A voltage stabilizer corrects each phase with a ring-shaped variable autotransformer. Two brushes travel on its upper face, and a gear motor hangs in its bore. Design the magnetic core.

- 190 turns lie across 220 V, 50 Hz. The core must not saturate at 246 V, where the load is cut off.
- Four columns in the bore reach 42.1 mm from the axis. Insulation and winding take another 5.5 mm there.
- The brush track covers radii of 82 to 116.5 mm. The core has to back the turns under nearly all of it.
- Outside, insulation and winding add 4 mm, and the wound ring may reach a radius of 124 mm.
- The core's underside lies 16 mm above a shelf. The motor's plate lies 8 mm above the core, and the motor and its terminals reach 63 mm below that plate without touching the shelf.
- Room up to 40 °C, continuous duty.
- 4,500 a year.

The flux sets the section, and the motor and brushes set its proportions. At 220/190 = 1.16 V a turn, a section of 67 x 48 mm works at 1.16/(4.44 x 50 x 0.003216) = 1.62 T. That is about 1.7 T in the steel itself, if the strip fills 96% of the section. At 246 V it rises to 1.9 T, still under the 2 T or so where oriented steel saturates.

I wind the ring from 0.3 mm oriented strip and spot weld its ends. The flux then follows the grain all the way round and crosses no joint.

The bore radius is 48 mm: columns, winding and insulation need 47.6 mm. The outer radius of 115 mm carries the track almost to its edge, and the wound ring ends at 119 mm. A height of 48 mm puts the motor's plate 72 mm above the shelf, so the terminals clear it by about 9 mm.

CAD program (CadQuery, mm):

```python
"""Regulator core. Its axis is z; z = 0 is its middle plane, 40 mm above the shelf."""

import cadquery as cq

CORE_RI, CORE_RO, CORE_H = 48, 115, 48

result = (
    cq.Workplane("XY")
    .circle(CORE_RO)
    .circle(CORE_RI)
    .extrude(CORE_H / 2, both=True)
)
```
